- One of two facing covers that close the sides and part of the top of a linear axis against dust. A table's neck, 50 wide, runs in the slot between them.
- Datum: slot centre (y), lower edge of the cover (z), middle of its length (x).
- The axis lies on its side: one cover's wall faces up, the other's faces down. Under the lower one, a bracket at each end covers about the last 100 of its wall up to z = 26; one touches it, the other is 0.5 clear.
- It stands between end blocks 650 apart and 100 wide, on a wall 8.5 thick whose outer face is at y = 50.
- End blocks: one M4 screw at each end, y = 45, z = 8, pulling with up to 250 N.
- A steel band, 65 wide and 0.15 thick, lies over the slot at z = 30, held by magnetic tape 3 x 1.5.
- The carriage inside reaches y = 40 from z = 10 to 24. Its funnel-type grease nipples pass at z = 17, reach y = 42.5 and need a gun with a slim pointed nozzle.
- A leaning hand: 50 N on the slot's edge.
- 240 a year.

The section never changes, so the cover is extruded in 6063-T6, cut, milled to 650 -0.05/-0.15 mm and drilled in a jig. The end blocks already stand 650 apart when it goes in from the side, so it mustn't be longer.

Wall and top are 3 mm thick. The top ends at y = 27, which gives the 50 mm neck 2 mm each side and lets the band overlap by 5.5 mm. A groove 1.5 deep sinks the magnetic tape flush. With 50 N on the edge, spread over 50 mm, the root of the lip sees 50 x 20 / 75 = 13 MPa, and the groove, half as thick but only 5 mm from the edge, sees the same. The V line in the wall's outer face, 0.6 deep at z = 22, leaves 2.4 mm and sees the most: 50 x 21.2 / 48 = 22 MPa, where 6063-T6 bears 170 MPa before it yields.

The wall swells inward to 9 mm around the end screw, so an M4 thread 11 mm deep fits; the carriage still passes with 1 mm to spare.

One 5.5 mm hole in the middle lets a grease gun reach whichever nipple is jogged behind it. In the upper cover this hole faces up and would let falling dust in, so a 5.5 mm push-in plug closes it there, one for every two covers. The plug reaches at most 3 mm behind the wall, to y = 44, which leaves the nipples 1.5 mm, and is pulled out only for greasing.

The axis breathes through the lower cover's grease hole, 24 mm2, which faces down and must stay open. There are no vents near the ends: in the upper cover they would face up and let dust in, and in the lower one they would lie over the brackets.

CAD program (CadQuery, mm):

```python
"""X side cover. z = 0 lies 28 below its lower edge."""

import cadquery as cq

PITCH = {3: 0.5, 4: 0.7, 5: 0.8, 6: 1, 8: 1.25, 10: 1.5}

MOD_W = 100
MOD_H = 58
BASE_H = 28
LENGTH = {"Y": 730, "X": 690}
DRIVE_T, END_T = 25, 15
COVER_PORTS = [(45, 36)]
MAGNET_Y, MAGNET_T = (29, 32), 1.5
GREASE_Z = 45
GREASE_PORT = 5.5


def tapped(size, spots, x, depth):
    """Cutter for blind tapped holes that run from the plane at x towards -x."""
    face = cq.Workplane("YZ", origin=(x, 0, 0)).pushPoints(spots)
    thread = face.circle(size / 2).extrude(-depth)
    core = (
        cq.Workplane("YZ", origin=(x, 0, 0))
        .pushPoints(spots)
        .circle(round(size - PITCH[size], 1) / 2)
        .extrude(-(depth + 3 * PITCH[size]))
    )
    return thread.union(core)


def side_cover_section():
    half, wall, lip, port = MOD_W / 2, 3, 27, COVER_PORTS[0][1]
    groove = [(MAGNET_Y[1], MOD_H), (MAGNET_Y[1], MOD_H - MAGNET_T), (MAGNET_Y[0], MOD_H - MAGNET_T), (MAGNET_Y[0], MOD_H)]
    return [(half, BASE_H), (half, 49.5), (half - 0.6, 50), (half, 50.5), (half, MOD_H - 2), (half - 2, MOD_H), *groove, (lip, MOD_H), (lip, MOD_H - wall), (half - wall, MOD_H - wall),
            (half - wall, port + 6), (half - 9, port + 2.5), (half - 9, port - 2.5), (half - wall, port - 6), (half - wall, BASE_H)]


def cover_length(axis):
    return LENGTH[axis] - DRIVE_T - END_T


axis = "X"

half = cover_length(axis) / 2
cover = cq.Workplane("YZ").polyline(side_cover_section()).close().extrude(half, both=True)

end_holes = tapped(4, COVER_PORTS, half, 11)
cover = cover.cut(end_holes).cut(end_holes.mirror("YZ"))

# plugged in the upper cover; in the lower one it stays open, and the axis breathes through it
grease_port = (
    cq.Workplane("XZ", origin=(0, MOD_W / 2, GREASE_Z))
    .circle(GREASE_PORT / 2)
    .extrude(3)
)
cover = cover.cut(grease_port)  # each of the carriage's nipples is jogged behind this hole for the grease gun

result = cover
```
